Two power sockets in a drone's belly meet the battery plugs each time a tray slides in. They arrive loose on their leads and are then clamped upward against a fixed seat. Design the clamp.

- Origin: the seat's lower face, on the centreline, at the middle of its 14 mm length; x forward.
- Sockets: 21 mm wide and 10 mm high, lying along x, centred 23.5 mm off centre. Ears 27 mm wide and 3 mm thick sit at x = -1.5.
- Two M3 threads in the seat, 42.5 mm off centre, face down. The screws are 16 mm long; the threads start 1 mm up and are 6 mm deep, with free space above.
- A frame stands at x = -7. Side walls are 52 mm off centre. The tray's floor passes 17 mm below the seat.
- Take 50 N of push aft on each socket.
- Fitted from below, through the battery bay.
- 40 a year.

The sockets mustn't move when 50 N pushes on each, and the clamp must go in from below after the leads are in place. A single bar with two pockets open at the top goes in that way, and tight slots and shallow pockets keep the sockets still. PA12, printed in powder, insulates and needs no mould.

The bar is 14 x 96 x 14 mm. That leaves 4 mm to each side wall and at least 2 mm over the passing tray, for the sockets can hold the bar 0.3 mm off the seat and bow it a little. The pockets are 9.7 mm deep, 0.3 mm less than the sockets' height, and the seat closes them. At the sides they have 0.2 mm of play.

Cross slots, printed 2.8 mm wide, catch the ears. The push bears on about 54 mm² of ear, or 0.9 MPa, backed by about 4 mm of wall.

In slots of 3.4 mm a socket could slide 0.4 mm before its ear bears, for the ears are 3 mm thick and pockets of the sockets' own height don't press them on the seat. Printing can leave the 2.8 mm slots 0.2 mm wider, which is still no wider than the ears; file them to a push fit. The shallower pockets let the screws nip the sockets against the seat, even if they too come out 0.2 mm deeper.

The screw heads are sunk 5 mm, clear of the tray. This leaves 9 mm under each head, so a 16 mm screw reaches at least 6.7 mm into the seat and fills 5.7 mm or more of its 6 mm thread.

The model, in build123d:

```python
"""Socket bar. It holds the two sockets, which hang loose on their leads until then, under their seat."""

from build123d import *

PLY = 3
M3_HOLE = 3.4
MAIN_X = 20.5
PACK_Y = 23.5
XT90 = (21, 10)
XT90_EARS = (27, 3)
SOCKET_X = 45
SOCKET_LENGTH = 21
SOCKET_EARS = -16
SOCKET_BAR, SOCKET_SCREW_Y, SOCKET_SCREW_GRIP = (14, 96, 14), 42.5, 9
SOCKET_BAR_X = MAIN_X + PLY + SOCKET_BAR[0] / 2
EAR_SLOT = 2.8  # as printed; filed to a push fit on the ears
NIP = 0.3  # the sockets stand this much out of their pockets, so that the screws press them on the seat
UP = (Align.CENTER, Align.CENTER, Align.MIN)
CUT = Mode.SUBTRACT


def xt90_pockets(ears, play, slot=XT90_EARS[1] + 0.4):
    """In plan: room for two connectors along X, with their ears at x = ears in slots of this width."""
    with BuildSketch() as sketch:
        with Locations((ears, PACK_Y), (ears, -PACK_Y)):
            Rectangle(2 * SOCKET_LENGTH, XT90[0] + 2 * play)
            Rectangle(slot, XT90_EARS[0] + 2 * play)
    return sketch.faces()


def case(size, radius):
    with BuildPart() as part:
        Box(*size, align=UP)
        fillet(part.edges().filter_by(Axis.Z), radius)
    return part.part


with BuildPart() as part:
    add(case(SOCKET_BAR, 2).moved(Location((0, 0, -SOCKET_BAR[2]))))
    with BuildSketch():
        add(xt90_pockets(SOCKET_X + SOCKET_EARS - SOCKET_BAR_X, 0.2, EAR_SLOT))
    extrude(amount=NIP - XT90[1], mode=CUT)
    with Locations(Location((0, 0, -SOCKET_BAR[2]), (180, 0, 0))), GridLocations(1, 2 * SOCKET_SCREW_Y, 1, 2):
        CounterBoreHole(M3_HOLE / 2, 3.2, SOCKET_BAR[2] - SOCKET_SCREW_GRIP)

result = part.part
```
